We need the back half of a prosthetic forearm's casing, 5 a year, for dry indoor use. It closes the forearm, helps support the hand and keeps the battery in place.

Measure from the forearm axis at the wrist seam, z up and x toward the back.
- The palm half meets it at x 4.5, with this outside radius: 24 at z 0, 27.9 at −46, 31 at −75, 33.3 at −110, 34.5 at −190.
- Inner frame: rear face at x 8.6, with clearance holes at y ±19, z −57 and y ±23.5, z −174. M3 × 12 pan-head screws pass through here and the 2.6 mm frame to threads that start at x 6 and need at least 4 mm.
- Wrist housing of radius 20.5 (z 0 to −16) and motor plate of radius 24 (z −44 to −47) push on it with up to 160 N.
- It stands on an end plate of radius 31.6, top at z −186.
- Battery: rear face at x 25.1, 34 × 54 mm, centred at z −145, topped by a 3 mm foam pad; leave 2 mm for swelling.
- A microphone faces the wall at y 0, z −179.

The shell is loaded mainly at its pads. The upper one's 160 N bends it over the 49 mm down to the upper screw bosses: 7.8 N m on a half ring with a section modulus of about 590 mm³ at the seam, or 13 MPa. At this volume it is filament printed, upright on its wide end, so this pull runs across the layers. Printed ABS holds about 20 MPa that way, half its moulded strength, so a 2.3 mm wall is enough, but only by a factor of 1.5. Print it in a closed, warm chamber, as poorly bonded layers would use that up.

Pads 22 mm wide meet the housing and the motor plate with 0.1 mm of play. The upper one takes 160 N on 22 × 4 mm, or 1.8 MPa. Their undersides slope at 45°, so they need no support in the print. A ledge stands on the end plate.

The screw heads sit in pockets at x 12, open to the side because the wall slopes there. That leaves 3.4 mm of plastic under each head and 6 mm of a 12 mm screw for the threads beyond the frame.

Two ribs stop at x 27.7. They squeeze the foam by 0.4 mm, which holds the battery still. Soft foam keeps about a fifth of its thickness when crushed, here 0.6 mm, so of the 2.6 mm between battery and ribs the battery has the 2 mm it needs to swell. Ribs at x 27.1 would squeeze the foam by 1 mm, but leave the battery only 1.4 mm. Three 2.2 mm holes let sound reach the microphone.

The part in CadQuery (millimetres):

```python
"""Forearm back shell."""

import cadquery as cq

WRIST = 190  # ring seam above the forearm's lower end
WALL = 2.3  # hand and forearm shells
SEAM_X = 4.5
SEAM_GAP = 0.2
RING_GAP = 0.5  # between the turning hand and the forearm
M3_CLEAR = 3.4
M3_HEAD_ROOM = 6.2
HOUSING_R = 20.5
HOUSING_L = 29
STANDOFF_L = 15
PLATE_R = 24
PLATE_T = 3
PLATE_Z = -HOUSING_L - STANDOFF_L - PLATE_T
FOREARM_ROWS = [(-WRIST, 34.5), (-155, 34.4), (-110, 33.3), (-75, 31), (-46, 27.9), (-22, 25.1), (0, 24)]
SPINE_X = (6, 8.6)
FOREARM_SCREWS, FOREARM_SCREW_X = [(s * y, z) for y, z in ((19, -57), (23.5, -174)) for s in (-1, 1)], 12
END_T = 4
BATTERY = (16.5, 34, 54)
BATTERY_Z = -145
FOAM_ROOM = 2.6  # 2 for the battery to swell, and 0.6 for the crushed foam
SEAT_PLAY, SEAT_HALF_W, LEDGE_R, LEDGE_T = 0.1, 11, 29.8, 2.4


def rods(x, points, d, length):
    """Cylinders along x that start at the given x, at points (y, z)."""
    return cq.Workplane("YZ", origin=(x, 0, 0)).pushPoints(points).circle(d / 2).extrude(length)


def slab(xs, ys, zs):
    size = [abs(b - a) for a, b in (xs, ys, zs)]
    return cq.Workplane("XY").box(*size, centered=False).translate((min(xs), min(ys), min(zs)))


def screw_pocket(x, y, z):
    """Room for a head in a sloping wall, open toward the side."""
    return rods(x, [(y, z)], M3_HEAD_ROOM, 30).union(
        slab((x, x + 30), (y, 2 * y), (z - M3_HEAD_ROOM / 2, z + M3_HEAD_ROOM / 2))
    )


def turned(points):
    """Revolves the profile (radius, z) about z."""
    return cq.Workplane("XZ").polyline(points).close().revolve(360, (0, 0), (0, 1))


END_TOP = END_T - WRIST


def forearm_skin(wall):
    return (
        cq.Workplane("XZ")
        .spline([(r - wall, z) for z, r in FOREARM_ROWS])
        .lineTo(0, 0)
        .lineTo(0, -WRIST)
        .close()
        .revolve(360, (0, 0), (0, 1))
        .rotate((0, 0, 0), (0, 0, 1), 79.5)
    )


def forearm_half(way, fittings):
    """One side of the forearm's wall, with the fittings that stand inside it."""
    skin, room, wall = forearm_skin(0), forearm_skin(WALL), forearm_skin(WALL / 2)
    # the shells carry the hand's weight: they hold the rotator at two heights and stand on the end plate
    seats = turned(
        [(LEDGE_R, END_TOP), (40, END_TOP), (40, END_TOP + LEDGE_T), (LEDGE_R, END_TOP + LEDGE_T)]
    )
    for r, top, land in ((HOUSING_R + SEAT_PLAY, -2, 4), (PLATE_R + SEAT_PLAY, PLATE_Z + PLATE_T, 1.8)):
        seats = seats.union(turned([(r, top), (r + 5, top), (r + 5, top - land - 5), (r, top - land)]))
    seats = seats.intersect(slab((-50, 50), (-SEAT_HALF_W, SEAT_HALF_W), (-WRIST, 0)))
    return (
        skin.cut(room)
        .union(seats.intersect(wall))
        .cut(slab((SEAM_X + way * SEAM_GAP / 2, -way * 50), (-50, 50), (-WRIST, 0)))
        .cut(slab((-50, 50), (-50, 50), (-RING_GAP / 2, 0)))
        .union(fittings.intersect(wall))
    )


fittings = rods(SPINE_X[1], FOREARM_SCREWS, 8.8, 30)
for y, z in FOREARM_SCREWS:
    fittings = fittings.union(slab((SPINE_X[1], 40), (y, 2 * y), (z - 4.4, z + 4.4)))
for s in (-1, 1):  # ribs that press the foam pad on the battery, and leave it room to swell
    fittings = fittings.union(
        slab((SPINE_X[1] + BATTERY[0] + FOAM_ROOM, 40), (-20, 20), (BATTERY_Z + s * 15, BATTERY_Z + s * 17))
    )

shell = forearm_half(1, fittings)
for y, z in FOREARM_SCREWS:
    shell = shell.cut(screw_pocket(FOREARM_SCREW_X, y, z))
shell = shell.cut(rods(SPINE_X[1], FOREARM_SCREWS, M3_CLEAR, 30))
# sound holes for the voice module
shell = shell.cut(rods(28, [(y, END_TOP + 7) for y in (-4, 0, 4)], 2.2, 10))

result = shell
```
